- Stiffens an angle-shaped steel stand that carries one end of a mast's foot.
- Datum: the corner where the stand's upright face and its flange's underside would meet; the inside bend there has a 10 mm radius.
- The flange is 7.9 mm thick, 85 mm wide and reaches out 58 mm. The floor plate lies 127.5 mm below it.
- Two M8 foot bolts pass through the flange 23 mm out, 13 mm to each side of its middle. Their tips stand out about 1.4 mm below.
- An 8 mm dowel hole lies 45 mm out and 12 mm to one side.
- When the robot brakes, the bolts pull or press with about 4.2 kN together, many times a day.
- It becomes part of a welded, coated chassis.
- Needed: 4,000 a year.

Without support, 4.2 kN at 23 mm bends the flange with 97 N·m, about 108 MPa at the upright. It would hold, but it would flex at every stop, and the tall mast magnifies that. A rib under the flange's middle gives it a much deeper section.

The rib is a flat piece of 6.35 mm S235, laser-cut, with no bends. It runs 52 mm out, past the bolts and almost to the flange's edge, and 70 mm down the upright. Between the bolts it leaves 5.8 mm to each thread, and it also misses the dowel hole.

A 10 mm bevel at the inner corner clears the bend's radius, so both edges lie flat for welding. The two outer tips end in 6 mm flats; sharp points would burn away under the torch.

The part in build123d (millimetres):

```python
"""Stand rib. Backs a stand's flange between its bolts.

The brief's datum corner lies at y = 88.94, z = 172.06; y runs out along the flange, z points up, and x = 0 is the middle of the rib's thickness.
"""

import math
from build123d import *

T6 = 6.35
T8 = 7.94
X, Y, Z = Vector(1, 0, 0), Vector(0, 1, 0), Vector(0, 0, 1)
STAND_TOP = 180
STAND_SPAN = 81
STAND_BEND = 10
WEB_TOP = STAND_TOP - T8 - STAND_BEND


def outline(corners):
    """A face from corners (u, v) or (u, v, radius)."""
    spots = [Vector(*c[:2]) for c in corners]
    edges, ends = [], []
    for k, (corner, here) in enumerate(zip(corners, spots)):
        back, ahead = (spots[k - 1] - here).normalized(), (spots[(k + 1) % len(spots)] - here).normalized()
        radius, half = corner[2] if len(corner) > 2 else 0, math.radians(back.get_angle(ahead)) / 2
        run = radius / math.tan(half)
        ends.append((here + back * run, here + ahead * run))
        if radius:
            edges.append(Edge.make_three_point_arc(ends[-1][0], here + (back + ahead).normalized() * (radius / math.sin(half) - radius), ends[-1][1]))
    edges += [Edge.make_line(ends[k - 1][1], ends[k][0]) for k in range(len(ends)) if (ends[k - 1][1] - ends[k][0]).length > 1e-6]
    face = Face(Wire(edges))
    return face if face.normal_at().Z > 0 else -face


def across(axis, at):
    """The sketch plane across an axis: (y, z) for x, (x, z) for y, (x, y) for z."""
    return {"x": Plane.YZ.offset(at), "y": Plane.XZ.offset(-at), "z": Plane.XY.offset(at)}[axis]


def prism(axis, face, start, end, mode=Mode.ADD):
    """Extrudes a sketch along an axis, in the part that is being built."""
    extrude(across(axis, start) * face, end - start, dir={"x": X, "y": Y, "z": Z}[axis], mode=mode)


web, top = STAND_SPAN + T8, STAND_TOP - T8
with BuildPart() as rib:
    prism("x", outline([(web, top - 70), (web + 6, top - 70), (web + 52, top - 6), (web + 52, top), (web + STAND_BEND, top), (web, WEB_TOP)]), -T6 / 2, T6 / 2)

result = rib.part
```
